Two half-round covers close over a laboratory centrifuge. A hand-turned latch on top of the left one must tie it to the right one.

From the latch's pivot, on the covers' flat top:

- The pivot is a 5 mm pin, pressed 6 mm into the latch from below.
- A 3 mm catch pin on the right cover stands 17.2 mm away when shut; call its direction 0 degrees.
- A 3 mm stop pin on the left cover stands 8 mm away, at +17 degrees. It must end the swing both ways.
- Both pins rise 2.5 mm.
- The latch opens by turning 50 degrees anticlockwise, seen from above, and must then be free of the catch pin.
- Rubber pads push the covers gently apart; use this to keep the latch from drifting open.
- Gloved fingers turn it, and it is wiped with alcohol. Yearly need: 200.

Gloved fingers need something to push against, so the latch has two lobes of 8.25 mm radius, 14 mm apart, with a filleted waist. It is 17 mm high, and its top edge is rounded to 2 mm. Stainless 303 mills well and stands wiping; the surface is polished.

All the working features are cut in the underside. The pivot hole is 5 mm and 7 mm deep, so the pin doesn't bottom at 6 mm.

Two arc grooves, 3.4 mm wide and 3 mm deep, clear the 3 mm pins. The one at 8 mm radius is closed at both ends and limits the swing to 50 degrees. The other, near 17 mm radius, runs out through the side of the lobe, so the catch pin leaves as the latch turns. Its outer wall meets the lobe's side there at only 44 degrees, over a height of 3 mm, on the side that a finger pushes to open. Left sharp, that edge could cut a glove, so both upright edges of the groove's mouth are rounded to 0.5 mm.

At its closed end a pocket lies 0.3 mm further out. The pads push the catch pin into it, and that holds the latch shut.

The part in build123d (millimetres):

```python
"""Cover lock, shut: the pivot is at the origin and the underside on z = 0.
X runs to the second lobe, so the catch pin, the brief's 0 degrees, lies at 8 degrees here, and the stop pin at 25."""

import math
from build123d import *

UP = (Align.CENTER, Align.CENTER, Align.MIN)
LEAD_IN = 0.3
LOCK_D = 5
DOWEL = (3, 8)
PIN_PLAY = 0.4
LOBE_R = 8.25
LOBE_STEP = 14
LOCK_H = 17
LOCK_EDGE = 2
MOUTH_EDGE = 0.5  # on the upright edges where the catch pin's groove leaves the lobe
LOCK_SWING = 50
CATCH_R, CATCH_AT, LOCK_STOP_R, DETENT = 17.2, 8, 8, 0.3  # the pads draw the catch pin into a pocket at the end of its groove


def polar(r, degrees):
    return r * math.cos(math.radians(degrees)), r * math.sin(math.radians(degrees))


def bore(at, way, d, depth, point=0):
    """A hole from a point along a direction; point is the height of the drill's cone, in diameters."""
    with Locations(Plane(at, z_dir=way)):
        Cylinder(d / 2, depth, align=UP, mode=Mode.SUBTRACT)
        if point:
            with Locations((0, 0, depth)):
                Cone(d / 2, 0, point * d, align=UP, mode=Mode.SUBTRACT)


def seat(at, way, d, depth):
    """A hole that a part goes into, with its lead-in."""
    bore(at, way, d, depth)
    with Locations(Plane(at, z_dir=way)):
        Cone(d / 2 + LEAD_IN, d / 2, LEAD_IN, align=UP, mode=Mode.SUBTRACT)


def about(centre, spots):
    return [(centre[0] + a, centre[1] + b) for a, b in spots]


GROOVE_DEEP = 3
PIN_SUNK = 6


def arc_groove(centre, radius, start, sweep, width=DOWEL[0] + PIN_PLAY):
    """The path of a pin about a hinge."""
    with BuildSketch() as groove:
        SlotArc(Edge.make_three_point_arc(*[Vector(*about(centre, [polar(radius, start + sweep * k)])[0]) for k in (0, 0.5, 1)]), width)
    return groove.sketch


def lock_outline():
    with BuildSketch() as outline:
        with Locations((0, 0), (LOBE_STEP, 0)):
            Circle(LOBE_R)
        fillet([v for v in outline.vertices() if abs(v.X - LOBE_STEP / 2) < 0.01], 4.5)
    return outline.sketch


def lock_grooves():
    slack = math.degrees(PIN_PLAY / 2 / LOCK_STOP_R)
    return [((0, 0), LOCK_STOP_R, LOCK_SWING / 2 - slack, 2 * slack - LOCK_SWING), ((0, 0), CATCH_R - DETENT / 2, CATCH_AT, -45)]


LOCK_POCKET = polar(CATCH_R + DETENT / 2, CATCH_AT)
STOP_GROOVE, CATCH_GROOVE = lock_grooves()


def lock_foot():
    """The lowest layer, cut by the catch pin's groove; the groove's mouth is rounded, as a finger pushes there."""
    with BuildSketch() as foot:
        add(lock_outline())
        add(arc_groove(*CATCH_GROOVE), mode=Mode.SUBTRACT)
        fillet(foot.vertices().sort_by(Axis.Y)[:2], MOUTH_EDGE)
    return foot.sketch

with BuildPart() as lock:
    extrude(Pos(0, 0, GROOVE_DEEP) * lock_outline(), LOCK_H - GROOVE_DEEP, dir=(0, 0, 1))
    fillet(lock.faces().sort_by(Axis.Z)[-1].edges(), LOCK_EDGE)
    extrude(lock_foot(), GROOVE_DEEP, dir=(0, 0, 1))
    seat((0, 0, 0), (0, 0, 1), LOCK_D, PIN_SUNK + 1)
    extrude(arc_groove(*STOP_GROOVE), GROOVE_DEEP, dir=(0, 0, 1), mode=Mode.SUBTRACT)
    bore((*LOCK_POCKET, 0), (0, 0, 1), DOWEL[0] + PIN_PLAY, GROOVE_DEEP)

result = lock.part
```
